Rows of soft bristles sweep dirt off the pool floor toward a robot's inlets. Each row is a separate wearing part that the owner slides into a groove of the brush's core.

Distances are radial, from the brush's axis, in mm.

- Groove: floor at 7.25, 8.4 wide and 2.4 deep; above that a mouth 2.2 wide, up to about 11.3.
- Ends: flanges 117 apart.
- Pool floor: at 30.75. Tunnel walls round the brush: at 33 or more.
- Speed 157 rpm, either way. Grit, liner seams and small steps must pass without damage to liner or brush.
- Chlorinated or salt water.
- 240,000 a year.

The bristles must bend both ways and spare a liner, so the strip is TPE. At this quantity it is injection-moulded in one piece, foot and bristles together.

The foot is 8 mm wide, 2.2 mm thick and 116.4 mm long. It slides into the groove by hand and can't pull out through the mouth. A 1.8 mm stem rises through the mouth and joins the bristles.

Twelve bristles stand at a pitch of 9.7 mm. Each is a blade 7.4 mm wide and 1.4 mm thick, with gaps of about 2.3 mm, so that each can bend round a step by itself. A cross rib 8.5 mm long, which stops 0.5 mm short of the tip, stiffens the head and leaves the root limp.

The tips reach 31 mm, a quarter of a millimetre past the pool floor. They touch it without carrying the robot, and clear the tunnel by at least 2 mm. The mould parts in the plane of the stems, so no slides are needed.

The model, in build123d:

```python
"""Bristle strip."""

from math import atan2, copysign, cos, radians, tan
from build123d import *

DRAFT = 1
CORE_X, CORE_BORE = (7, 124), 11.5
BRISTLE_R = 31


def outline(corners, z=0.0, inset=0.0):
    """A closed wire at height z through corners (u, v) or (u, v, radius), moved inward by inset."""
    points = [Vector(c[0], c[1], z) for c in corners]
    sense = copysign(1, sum(a.cross(b).Z for a, b in zip(points, points[1:] + points[:1])))
    bends = []
    for k, corner in enumerate(corners):
        come, go = (points[k] - points[k - 1]).normalized(), (points[(k + 1) % len(points)] - points[k]).normalized()
        turn = atan2(come.cross(go).Z, come.dot(go))
        at = points[k] + Vector(0, 0, sense).cross(come + go) * (inset / (1 + cos(turn)))
        r = max(corner[2] - inset * copysign(1, turn * sense), 0.2) if len(corner) > 2 and corner[2] else 0
        reach = r * tan(abs(turn) / 2)
        bends.append((at - come * reach, at + (go - come).normalized() * (r / cos(turn / 2) - r) if r else None, at + go * reach))
    edges = []
    for (start, middle, end), after in zip(bends, bends[1:] + bends[:1]):
        if middle is not None:
            edges.append(Edge.make_three_point_arc(start, middle, end))
        if (after[0] - end).length > 1e-5:
            edges.append(Edge.make_line(end, after[0]))
    return Wire(edges)


def rect(u0, u1, v0, v1, r=0):
    return [(u0, v0, r), (u1, v0, r), (u1, v1, r), (u0, v1, r)]


def stack(corners, levels, at=Plane.XY):
    """A ruled loft of one outline through levels (z, inset)."""
    return at * Solid.make_loft([outline(corners, z, inset) for z, inset in levels], ruled=True)


def taper(height, draft=DRAFT):
    return abs(height) * tan(radians(draft))


def block(corners, z0, z1, draft=DRAFT, inset=0.0, at=Plane.XY):
    """An outline at z0, drawn to z1 with draft; a negative draft widens it."""
    if not draft:
        return at * Solid.extrude(Face(outline(corners, z0, inset)), (0, 0, z1 - z0))
    return stack(corners, [(z0, inset), (z1, inset + taper(z1 - z0, draft))], at)


def across(corners, y0, y1, draft=0, inset=0.0):
    """An outline in (x, z), drawn from y0 to y1."""
    return block(corners, -y0, -y1, draft, inset, Plane.XZ)


(x0, x1), foot, count = CORE_X, CORE_BORE / 2 + 1.5, 12
pitch = (x1 - x0 - 1) / count
with BuildPart() as strip:
    add([across(rect(foot + 0.1, foot + 2.3, x0 + 0.3, x1 - 0.3), 0, side * 4, DRAFT) for side in (1, -1)])
    add(block(rect(foot + 1, foot + 7, -0.9, 0.9), x0 + 0.5, x1 - 0.5, 0))
    stations = [x0 + 0.5 + (k + 0.5) * pitch for k in range(count)]  # each bristle is a stem with a crossed head
    add([block(rect(foot + 6, BRISTLE_R, -0.7, 0.7), x - 3.7, x + 3.7, 0) for x in stations])
    add([block(rect(BRISTLE_R - 9, BRISTLE_R - 0.5, -2.6, 2.6), x - 0.6, x + 0.6, 0) for x in stations])

result = strip.part
```
